Please design the left wall of a machine's base, 40 a year. Measure y back from its front edge and z up from its lower edge.

It stands between a front plate at y 0 and a back plate at y 1068. The floor plate meets its inner face from z 18 to 30, and the table rests on it at z 670. The machine weighs 3.5 t on four feet, so about 8.6 kN comes down at each end.

The bay behind stays open to the shop. People reach through for wall bolts under the table at y 259, and for a waste oil can 130 × 190 × 230 whose hose fitting rises to z 295. The can slides out over the floor.

An oil hose runs up the inner face. Its two clips take M5 screws at y 901, z 253 and y 991, z 520. Oil drips are normal here.

The plate has to carry the table and still leave the bay open. I make it from 16 mm S235, laser-cut to 1068 × 670 and welded in with the rest of the base.

The opening runs from y 214 to 854 and from z 30 to 650. Its lower edge is level with the floor, so the oil can slides out without being lifted over a sill. Its front edge lies 45 ahead of the wall bolts, which leaves a straight reach to them.

A solid field 214 wide remains at each end. It carries 8600/(214 × 16) = 2.5 N/mm², so stiffness and welding decide the thickness, not strength. The opening's corners have a radius of 8. The laser leaves its edges sharp, and arms pass over them, so all cut edges are brushed to R0.3 before the base is painted.

The two M5 threads for the hose clips are blind, 10 deep from the inside, so the outer face stays whole.

The part in FreeCAD (millimetres):

```python
"""Base left side, lying on its outer face: X is the brief's y less 234, Y is its z, and the inner face is at Z 16."""

import math
import FreeCAD as App
import Part
from FreeCAD import Vector


def polar(radius, angle, about=(0, 0)):
    return (about[0] + radius * math.cos(math.radians(angle)), about[1] + radius * math.sin(math.radians(angle)))


PITCH = {4: 0.7, 5: 0.8, 6: 1, 8: 1.25, 10: 1.5, 12: 1.75, 16: 2, 20: 2.5, 24: 3}
CORE = {4: 3.3, 5: 4.2, 6: 5, 8: 6.8, 10: 8.5, 12: 10.2, 16: 14, 20: 17.5, 24: 21}
BASE_FRONT = -250
BASE_BACK = 850
BASE_H = 700
BASE_PLATE = 16
TOP_PLATE = 30
SKIRT_H = BASE_H - TOP_PLATE
FLOOR_Z = 30
LEFT_OPENING = (-20, 620, FLOOR_Z, 650)  # y, y, z, z
HOSE_D, HOSE_CLIPS = 6, [(670, 240, 12), (770, 520, 90)]  # y, z and turn inside the left side


def slab(xs, ys, zs, radius=0):
    """A rectangle between two x and two y, with round corners, extruded between two z."""
    box = Part.makeBox(xs[1] - xs[0], ys[1] - ys[0], zs[1] - zs[0], Vector(xs[0], ys[0], zs[0]))
    if radius:
        upright = [e for e in box.Edges if e.BoundBox.ZLength > (zs[1] - zs[0]) / 2]
        box = box.makeFillet(radius, upright)
    return box


def bored(shape, places, d, depth):
    return shape.cut([Part.makeCylinder(d / 2, depth, p - Vector(0, 0, depth)) for p in places])


def tapped(shape, places, size, depth):
    """Blind threads, drilled three pitches deeper."""
    shape = bored(shape, places, CORE[size], depth + 3 * PITCH[size])
    return bored(shape, places, size, depth)


INSIDE_Y = (BASE_FRONT + BASE_PLATE, BASE_BACK - BASE_PLATE)


def clip_foot(d):
    return d / 2 + 10


def clip_screw(d, u, v, turn):
    return polar(clip_foot(d), turn + 90, (u, v))


# All cut edges are brushed to R0.3 before painting.
plate = slab(INSIDE_Y, (0, SKIRT_H), (0, BASE_PLATE))
plate = plate.cut(slab(LEFT_OPENING[:2], LEFT_OPENING[2:], (0, BASE_PLATE), radius=8))
plate = tapped(plate, [Vector(*clip_screw(HOSE_D, *clip), BASE_PLATE) for clip in HOSE_CLIPS], 5, 10)

result = plate
Part.show(result)
```
